Two strips in the grating of an outdoor table top also hold the rails that carry the legs, so 600 are needed a year. The strip spans 975 mm between end members with mortises 15.3 x 8.3 mm and 17 mm deep at mid-thickness, and crosses 19 strips at 50 mm pitch about its middle; these are 25 mm wide and 20 mm thick, with notches 25.3 mm wide and 10 mm deep in their upper faces, and all must finish flush. From the rail below, 4 mm wood screws enter 16 mm at -425, -325, -125, 125 and 325 mm from mid-length; the rail pushes up with 445 N under full load, and about 30 N hangs from the screws when the table is lifted.

Flush crossings fix the section at 25 x 20 mm, with 10 mm notches in the underside to meet those in the cross strips. I use teak for the salt and wet, crosscut and then notched on the router. Each notch is 25.3 mm wide for glue and runs right across the strip, so the round cutter leaves no corners to clean out.

The ends have tenons 15 x 8 mm and 16 mm long, 1 mm short of the mortise floor.

The screw positions all fall midway between crossings, where the wood is the full 20 mm thick. Pilots of 2.8 mm go 17 mm deep from the notched face, 1 mm past the screw tips, and leave 3 mm under the table's surface. Full load presses the rail against the strip, so the pull on the screws comes from the hanging legs.

CAD program (FreeCAD, mm):

```python
"""Rail strip, drawn upside down: the notched +z face is its underside in the table."""

import FreeCAD as App
import Part
from FreeCAD import Vector

TOP_T = 20
PLAY = 0.3  # in a joint that epoxy fills
PITCH, STRIP_W = 50, 25
CROSS_STRIPS = 19
TENON_L = 16
STRIP_TENON = (15, 8)  # width and thickness
SCREW_XS = (-425, -325, -125, 125, 325)  # between the crossings
PILOT_D = 2.8
PILOT_DEPTH = 17
LONG_SPAN = (CROSS_STRIPS + 1) * PITCH - STRIP_W


def centred_box(length, width, height):
    return Part.makeBox(length, width, height, Vector(-length / 2, -width / 2, -height / 2))


def tenoned_bar(span, width, thickness, tenon):
    """A bar along x with a tenon beyond each shoulder."""
    return centred_box(span, width, thickness).fuse(centred_box(span + 2 * TENON_L, *tenon))


span = LONG_SPAN
notches = CROSS_STRIPS
pilots = SCREW_XS

# half laps
lap_w = STRIP_W + PLAY
laps = [
    Part.makeBox(
        lap_w,
        STRIP_W,
        TOP_T / 2,
        Vector((i - (notches - 1) / 2) * PITCH - lap_w / 2, -STRIP_W / 2, 0),
    )
    for i in range(notches)
]

holes = [
    Part.makeCylinder(PILOT_D / 2, PILOT_DEPTH, Vector(x, 0, TOP_T / 2), Vector(0, 0, -1))
    for x in pilots
]

strip = tenoned_bar(span, STRIP_W, TOP_T, STRIP_TENON).cut(laps).cut(holes).removeSplitter()

result = strip
Part.show(result)
```
